Above the sliding front window of a solvent fume cabinet, a fixed see-through panel has to close the gap that the lowered window leaves. Heights are from the worktop: the front opening, 1,000 mm wide, ends at 790 mm, the lowered window's top edge stands at 695 mm, and air slots in the front wall, which must stay open to the cabinet, begin at 829 mm. The panel drops in from above between two upright grooves, 6 mm wide and 8 mm deep with their floors 1,016 mm apart, and stands on a rubber block in each at 690 mm; it is wiped with organic solvents at 15 to 35 °C, may be pushed with 50 N at mid-span, and 30 are needed a year.

Clear acrylic or polycarbonate would craze under ketones and esters, so the pane is glass, 5 mm thick for the 6 mm grooves. It is cut from float glass, its edges are ground, and only then is it toughened, because toughened glass can't be cut.

The push decides the toughening. 50 N in the middle of 1,000 mm gives 12,500 N mm, and over 125 x 5²/6 = 521 mm³ that is 24 MPa. That is too much to trust to plain float with a ground edge, but well within toughened glass.

The width of 1,012 mm leaves 2 mm to each groove's floor and 6 mm of glass in each groove. The height of 125 mm takes the pane from 690 to 815 mm. It laps the lowered window by 5 mm and the opening's upper edge by 25 mm, and ends 14 mm below the air slots.

The part in build123d (millimetres):

```python
"""Header pane, drawn lying flat: x is from its middle, z through the glass, and y up from its lower edge, which stands 690 above the worktop."""

from build123d import *

OPEN_X = 500
GLASS_T = 5
GLAZING_DEEP = 8
GLAZING_ROOM = 2
HEADER_H = 125


def pad(w, h, z0, z1, points=((0, 0),), r=0, mode=Mode.ADD):
    with BuildSketch(Plane.XY.offset(z0)) as outline:
        with Locations(*points):
            RectangleRounded(w, h, r) if r else Rectangle(w, h)
    extrude(outline.sketch, z1 - z0, mode=mode)


height = HEADER_H

with BuildPart() as p:
    pad(2 * (OPEN_X + GLAZING_DEEP - GLAZING_ROOM), height, 0, GLASS_T, [(0, height / 2)])

result = p.part
```
